A drone's removable nose closes against a flat wall at the bow, and the joint above the body's seam must keep out spray and dust. Measured up from the seam and out from the centreline, the wall's opening is 124 mm to each side at the seam, 94 at its top, and 54 high; the flat above it ends at 57, where the edge is rounded. The nose's flange starts 130 mm out at the seam and 101 mm out at a height of 54. Screws leave 1.35 mm between flange and wall. Below the seam the wall leans the other way and has its own seal. 50 a year.

Screws set the gap, so the seal must be soft enough not to push the nose off. I use closed-cell EPDM foam, 2 mm thick: squeezed to 1.35 it gives up a third of its thickness. A self-adhesive back holds it on the wall while the nose is off.

The tightest place is above the opening, where only 3 mm of flat wall remains between 54 and 57. That sets the width, which I keep all round. The gasket is an arch, about 267 mm across its feet and 57 high, that follows the flange's inner edge. Its feet are cut square at the seam, to butt against the lower seal. Laser cutting from sheet needs no die.

The model, in FreeCAD:

```python
"""Upper nose gasket, drawn flat: x runs across from the centreline, y up from the seam, and z forward from the wall."""

import math
import FreeCAD as App
import Part
from FreeCAD import Vector

NOSE_X = 232
SEAM_Z = -20
TRIM = 4
NOSE = [(NOSE_X - TRIM, 73, -186, 104, -157, 142, -22, 107, 42), (280, 52, -168, 96, -136, 124, -40, 88, 32), (335, 32, -143, 72, -110, 88, -54, 58, 10),
        (385, 18, -112, 43, -90, 52, -63, 30, -24), (418, 10, -88, 21, -78, 24, -67, 13, -54)]
NOSE_RADII = (8, 4, 4, 8)
NOSE_FLANGE = 7
NOSE_GASKET = (3, 2)


def bends(spots, radii):
    """Start, middle and end of the arc that rounds each inner corner of a run of points."""
    arcs = []
    for before, spot, after, radius in zip(spots, spots[1:], spots[2:], radii):
        back, on = (before - spot).normalize(), (after - spot).normalize()
        half = back.getAngle(on) / 2
        leg, rise = radius / math.tan(half), radius / math.sin(half) - radius
        arcs.append((spot + back * leg, spot + (back + on).normalize() * rise, spot + on * leg))
    return arcs


def rounded(corners):
    """A closed outline through corners (u, v, radius)."""
    spots = [Vector(u, v, 0) for u, v, _ in corners]
    arcs = bends([spots[-1], *spots, spots[0]], [r for _, _, r in corners])
    edges = []
    for arc, after in zip(arcs, arcs[1:] + arcs[:1]):
        edges += [Part.Arc(*arc).toShape(), Part.LineSegment(arc[2], after[0]).toShape()]
    return Part.Wire(edges)


def both_sides(half):
    """A section from the corners of one side, listed from the bottom up."""
    return [*half, *((-u, v, r) for u, v, r in reversed(half))]


def inset(corners, wall):
    """Anticlockwise corners moved inward by wall."""
    out = []
    for before, (u, v, r), after in zip(corners[-1:] + corners, corners, corners[1:] + corners[:1]):
        a = Vector(u - before[0], v - before[1], 0).normalize()
        b = Vector(after[0] - u, after[1] - v, 0).normalize()
        spot = Vector(u, v, 0) + Vector(-a.y - b.y, a.x + b.x, 0) * (wall / (1 + a.dot(b)))
        out.append((spot.x, spot.y, max(r - wall, 1)))
    return out


def eased(rows, count):
    """count rows at even steps of their first number, on curves through the given ones that never overshoot."""
    rates = [[(v - u) / (b[0] - a[0]) for u, v in zip(a, b)] for a, b in zip(rows, rows[1:])]
    slopes = [rates[0], *([2 * p * q / (p + q) if p * q > 0 else 0 for p, q in zip(a, b)] for a, b in zip(rates, rates[1:])), rates[-1]]
    out = []
    for i in range(count):
        s = rows[0][0] + (rows[-1][0] - rows[0][0]) * i / (count - 1)
        k = min(sum(row[0] <= s for row in rows), len(rows) - 1) - 1
        h = rows[k + 1][0] - rows[k][0]
        t = (s - rows[k][0]) / h
        out.append([(1 + 2 * t) * (1 - t) ** 2 * a + t * (1 - t) ** 2 * h * p + t * t * (3 - 2 * t) * b + t * t * (t - 1) * h * q
                    for a, b, p, q in zip(rows[k], rows[k + 1], slopes[k], slopes[k + 1])])
    return out


def section(sizes, radii):
    return both_sides(list(zip(sizes[0::2], sizes[1::2], radii)))


NOSE_ROWS = eased(NOSE, 39)


def nose_rim(less, lift=0):
    return inset([(y, z + lift, r) for y, z, r in section(NOSE_ROWS[1][1:], NOSE_RADII)], less)


thickness = Vector(0, 0, NOSE_GASKET[1])
outer = Part.Face(rounded(nose_rim(NOSE_FLANGE - NOSE_GASKET[0], -SEAM_Z))).extrude(thickness)
inner = Part.Face(rounded(nose_rim(NOSE_FLANGE, -SEAM_Z))).extrude(thickness)
below_seam = Part.makeBox(2 * NOSE_X, NOSE_X, NOSE_GASKET[1] + 2, Vector(-NOSE_X, -NOSE_X, -1))

result = outer.cut(inner).cut(below_seam)
Part.show(result)
```
